This hub sits in the middle of a hand-held corner-turning puzzle and carries four axle screws, whose axes meet at one point, 109.47° apart. Each screw has a 4 mm plain shoulder that must seat square, 13 mm from that point, and below it a 9 mm long ST2.9 thread-forming end; a sprung sleeve 6.3 mm across runs on each shoulder and may come in as far as the seat, while all other moving pieces stay outside a 19 mm radius. A screw can pull with 20 N along its axis, owners take the screws out and refit them, silicone grease is present, and 20,000 hubs are needed a year.

Screws that come out and go back in ask for a tough plastic, so I mould the hub in PA6. It is just four round arms meeting in the middle. Each is 6.4 mm across at its end, about as wide as the sleeve that may touch it, and widens inward with 1° of draft.

The pilot holes are 2.4 mm at the mouth, about 0.8 of the thread, and taper by 0.6°. That leaves 2 mm of wall round them. They are 11 mm deep, so the 9 mm thread never bottoms before its shoulder seats, and 2 mm of plastic still separates the holes near the middle.

One arm stands in the cavity and the parting runs through the other three. Their holes are formed on loose pins that leave with the piece and are then drawn out. At 20,000 a year I prefer that handwork to three tilted slides, and nothing needs drilling.

CAD program (CadQuery, mm):

```python
"""Core."""

import math
import cadquery as cq

CORNER_LEAN = math.degrees(math.asin(1 / 3))  # how far past square to the first arm the other three lean
THIRDS = (0, 120, 240)
DRAFT, FINE_DRAFT = 1, 0.6
ARM_D, ARM_END = 6.4, 13
PILOT, PILOT_DEEP = 2.4, 11


def tan(angle):
    return math.tan(math.radians(angle))


def on_cut(lean, turn=0):
    """A frame at the middle, where the four axes meet, with z along one of the other three arms."""
    return (
        cq.Location((0, 0, 0), (0, 0, 1), turn)
        * cq.Location((0, 0, 0), (0, 1, 0), 90 + lean)
        * cq.Location((0, 0, 0), (0, 0, 1), 180)
    )


FLANKS = [on_cut(CORNER_LEAN, turn) for turn in THIRDS]
ROOT = -1  # the arm starts below the middle, and is mitred to a point there
REACH = 2 * ARM_END
RISE = REACH * tan((90 - CORNER_LEAN) / 2)

arm = (
    cq.Workplane("XZ")
    .polyline([
        (0, ROOT),
        (ARM_D / 2 + (ARM_END - ROOT) * tan(DRAFT), ROOT),
        (ARM_D / 2, ARM_END),
        (0, ARM_END),
    ])
    .close()
    .revolve(360, (0, 0), (0, 1))
)

# mitres, halfway to each of the other arms
mitre = (
    cq.Workplane("XZ")
    .polyline([(-REACH, -RISE), (REACH, -RISE), (REACH, RISE)])
    .close()
    .extrude(REACH, both=True)
)
for turn in THIRDS:
    arm = arm.cut(mitre.rotate((0, 0, 0), (0, 0, 1), turn))

# pilot holes
pilot = (
    cq.Workplane("XZ")
    .polyline([
        (0, ARM_END - PILOT_DEEP),
        (PILOT / 2 - PILOT_DEEP * tan(FINE_DRAFT), ARM_END - PILOT_DEEP),
        (PILOT / 2, ARM_END),
        (0, ARM_END),
    ])
    .close()
    .revolve(360, (0, 0), (0, 1))
)
arm = arm.cut(pilot)

core = arm
for flank in FLANKS:
    core = core.union(cq.Workplane(obj=arm.val().moved(flank)))

result = core
```
